This is the inboard half of a drone arm's folding joint; distances run inboard from the joint face. It is glued on a 30 mm tube that ends at 22 mm, with 3.2 mm rivets from above and below at 47 mm. The outboard half swings 102 degrees on an upright 6 mm pin in the plane of the face, 11.5 mm to one side of the arm's axis; its lug fills the space from 3.5 mm below the axis downward, and springs 12.5 mm wide and the pin's head need the space from 3 mm above it. A union nut with a 37.5 mm core and a 34.2 mm rear bore pulls on a 45 degree cone, 37.2 mm wide at 10.5 mm, and must slide back 27 mm from where its tail lies at 16.5 mm; an 11 mm conduit passes through, the rotor lifts 116 N at 297 mm outboard, and 1,200 are needed a year.

Most of the part is round about one axis, so it is turned from 7075-T6 bar, and the lug, its pockets and the offset bore are milled afterwards. The flange is 37.2 mm across, to pass the nut's 37.5 mm core, and drops by a 45 degree cone to a 34 mm body on which the nut slides.

A tongue 6 mm thick reaches 6.3 mm past the face and leaves 3.3 mm of metal beyond the pin's hole. Pockets 8.8 mm deep lie on both sides of it: the lower gives the other half's lug room at full fold, the upper takes the springs and the pin's head.

The conduit's bore is 15 mm, set 5.5 mm off the axis away from the pin, with 1 mm chamfers. A web of 2.65 mm remains to the pockets' rounded corners, and 1.65 mm at the chamfered rim.

The socket is 30 mm deep with a wall of 1.95 mm. At its floor, 116 × 0.319 = 37 N m makes 25 MPa. Rivets at one station only, near the mouth, leave the nut its way back.

The model, in CadQuery:

```python
"""Fold root. The joint face is z = 0 and inboard is -z; x runs along the upright pin, and y from the arm's axis toward it."""

import math
import cadquery as cq

LEAD_IN = 0.5
ARM_D = 30
FOLD_ROOT_L = 52
FOLD_D = 34
FOLD_SOCKET = 30
FOLD_ANGLE = 102
FOLD_BORE, FOLD_BORE_Y, FOLD_BORE_CHAMFER = 15, -5.5, 1  # the leads' way lies far from the pin and clear of the pockets, so that they bend gently over a blunt rim
RIVET_HOLE = 3.3
ROOT_RIVETS = (-47,)
FLANGE_D, FLANGE_BACK = 37.2, -10.5  # behind it a cone of 45 degrees, on which the union nut's lip centres and pulls
PIN_D = 6
PIN_Y = 11.5
LUG_R, LUG_CHAMFER, TONGUE_W, POCKET_Y, POCKET_R = 6.3, 3.6, 6, 3.5, 2.2
LUG_ROOM = round((FLANGE_D / 2 - PIN_Y) * math.tan(math.radians(FOLD_ANGLE / 2)), 1)  # folded, the pocket's edge meets the tongue's back


def turned(profile):
    """A solid of revolution about z, from (radius, z) points."""
    return cq.Workplane("XZ").polyline(profile).close().revolve(360, (0, 0), (0, 1))


def fold_ends(way, length):
    """A fold half's profile from the flange's rim over the lug's end and the axis to the socket's outside."""
    socket, seat, r, flange, c = ARM_D / 2 + 0.05, length - FOLD_SOCKET, FOLD_D / 2, FLANGE_D / 2, LEAD_IN
    return [(x, way * z) for x, z in ((flange, LUG_CHAMFER - LUG_R), (flange - LUG_CHAMFER, -LUG_R), (0, -LUG_R), (0, seat), (socket, seat),
                                      (socket, length - c), (socket + c, length), (r - c, length), (r, length - 3 * c))]


def fold_root_profile():
    return fold_ends(-1, FOLD_ROOT_L) + [(FOLD_D / 2, FLANGE_BACK - (FLANGE_D - FOLD_D) / 2), (FLANGE_D / 2, FLANGE_BACK)]


ROOT_LUG = (-TONGUE_W / 2, TONGUE_W / 2)


def lug_plan(x0, x1):
    return cq.Workplane("XY").moveTo(x0, PIN_Y - LUG_R).rect(x1 - x0, FLANGE_D, centered=False)


def side_pockets(x0, x1, depth):
    """Room on each side of a lug, for the other half, the springs and the pin's head."""
    y = POCKET_Y + FLANGE_D / 2
    return (
        cq.Workplane("XY")
        .pushPoints([(x0 - FLANGE_D / 2, y), (x1 + FLANGE_D / 2, y)])
        .rect(FLANGE_D, FLANGE_D)
        .extrude(depth)
        .edges("|Z")
        .fillet(POCKET_R)
    )


def fold_half(profile, way, length, lug, rivets):
    """The body runs from the joint face along way; its lug reaches over the pin."""
    bore, c, seat, y = FOLD_BORE / 2, FOLD_BORE_CHAMFER, length - FOLD_SOCKET, PIN_Y - LUG_R
    lead_way = turned([(x, way * z) for x, z in ((0, 0), (bore + c, 0), (bore, c), (bore, seat - c), (bore + c, seat), (0, seat))])
    around_lug = cq.Workplane("XY").circle(FLANGE_D).extrude(-way * LUG_R).cut(lug_plan(*lug).extrude(-way * LUG_R))
    lug_edge = (  # the lug's edge toward the leads
        cq.Workplane("YZ")
        .polyline([(y, -way * LUG_R), (y + LUG_CHAMFER, -way * LUG_R), (y, way * (LUG_CHAMFER - LUG_R))])
        .close()
        .extrude(FLANGE_D, both=True)
    )
    rivet_holes = cq.Workplane("YZ").pushPoints([(0, z) for z in rivets]).circle(RIVET_HOLE / 2).extrude(FOLD_D, both=True)
    return (
        turned(profile)
        .cut(around_lug)
        .cut(side_pockets(*lug, way * LUG_ROOM))
        .cut(lug_edge)
        .cut(lead_way.translate((0, FOLD_BORE_Y, 0)))
        .cut(rivet_holes)
    )


def pin_hole(d, x0, x1):
    return cq.Workplane("YZ", origin=(x0, PIN_Y, 0)).circle(d / 2).extrude(x1 - x0)


half = fold_half(fold_root_profile(), -1, FOLD_ROOT_L, ROOT_LUG, ROOT_RIVETS)

result = half.cut(pin_hole(PIN_D, *ROOT_LUG))
```
